A cross wall is needed between the paint tank and the open pump bay of a line marking robot. It also holds up the rear edge of the deck. Heights are above the road, y is from the centreline, and distances ahead or behind are from the part's rear face.

- Bay walls: steel, inner faces at y ±270, top at 473
- Deck: underside at 549. Its side skirts end 3 mm ahead, at y ±265 to ±268, from 466 upward. Its rear lip hangs 4 mm behind.
- Tank: ends 18 mm ahead
- Paint return hose, 10 mm: passes at y 100, height 531, in a grommet for a 20 mm hole
- Cables: cross below, up to height 396
- Load: a person leaning on the deck edge, 500 N
- Paint splashes and rain
- Yearly need: 40

The gap to the deck's skirts is only 3 mm, so the wall must be thin. I use 1.5 mm S235 sheet, laser cut, which leaves half the gap free. Bare, it would rust in the rain, so it is painted with the chassis after welding.

It reaches from height 412, clear of the cables, up to the deck. Up to 470 it is 540 mm wide and is welded to the bay walls over 58 mm on each side. Above that it tapers to 522 mm, so its top fits inside the deck's folds.

The 500 N load at mid-span gives 68 N m. On edge, a sheet 137 mm deep sees only 14 MPa, but a bare thin edge could buckle and would cut into the deck. The top is therefore folded 14 mm forward, which stiffens it and gives the deck a flat seat. The fold still clears the tank by 4 mm. One 20 mm hole takes the hose's grommet.

The model, in FreeCAD:

```python
"""Bulkhead. +x is the robot's rear and z = 0 the road; the part's rear face is at x = 228."""

import math
import FreeCAD as App
import Part
from FreeCAD import Vector

LEDGE_Z = 475
SKIN = 1.5  # sheet thickness of this wall and the bay walls
RAIL_W = 40
RAIL_Y = 250
RAIL_OUT = RAIL_Y + RAIL_W / 2
BULKHEAD_X, BULKHEAD_LOW = 228, 412
DECK_Z = 552
DECK_T = 3
RETURN_PORT, RETURN_PORT_D = (100, 531), 20  # y and z in the bulkhead
X = Vector(1, 0, 0)

top, narrow, step = DECK_Z - DECK_T, RAIL_OUT - 3 * DECK_T, LEDGE_Z - 5
inner = SKIN
outer = inner + SKIN
bend_x, bend_z = BULKHEAD_X - outer, top - outer

# The face that stays flat on the brake.
half = [(RAIL_OUT, BULKHEAD_LOW), (RAIL_OUT, step), (narrow, top - 10), (narrow, bend_z)]
corners = [Vector(BULKHEAD_X, y, z) for y, z in half] + [Vector(BULKHEAD_X, -y, z) for y, z in half[::-1]]
wall = Part.Face(Part.makePolygon(corners + corners[:1])).extrude(X * -SKIN)


def bend_point(r, degrees):
    """A point of the bend's section, at an angle up from +x."""
    a = math.radians(degrees)
    return Vector(bend_x + r * math.cos(a), -narrow, bend_z + r * math.sin(a))


# The bend and the flange along the top edge
flange_x = BULKHEAD_X - 14
tip_top = Vector(flange_x, -narrow, top)
tip_low = Vector(flange_x, -narrow, top - SKIN)
section = Part.Wire([
    Part.Arc(bend_point(outer, 0), bend_point(outer, 45), bend_point(outer, 90)).toShape(),
    Part.LineSegment(bend_point(outer, 90), tip_top).toShape(),
    Part.LineSegment(tip_top, tip_low).toShape(),
    Part.LineSegment(tip_low, bend_point(inner, 90)).toShape(),
    Part.Arc(bend_point(inner, 90), bend_point(inner, 45), bend_point(inner, 0)).toShape(),
    Part.LineSegment(bend_point(inner, 0), bend_point(outer, 0)).toShape(),
])
flange = Part.Face(section).extrude(Vector(0, 2 * narrow, 0))

port = Part.makeCylinder(RETURN_PORT_D / 2, SKIN + 0.2, Vector(BULKHEAD_X + 0.1, *RETURN_PORT), -X)
bulkhead = wall.fuse(flange).cut(port).removeSplitter()

result = bulkhead
Part.show(result)
```
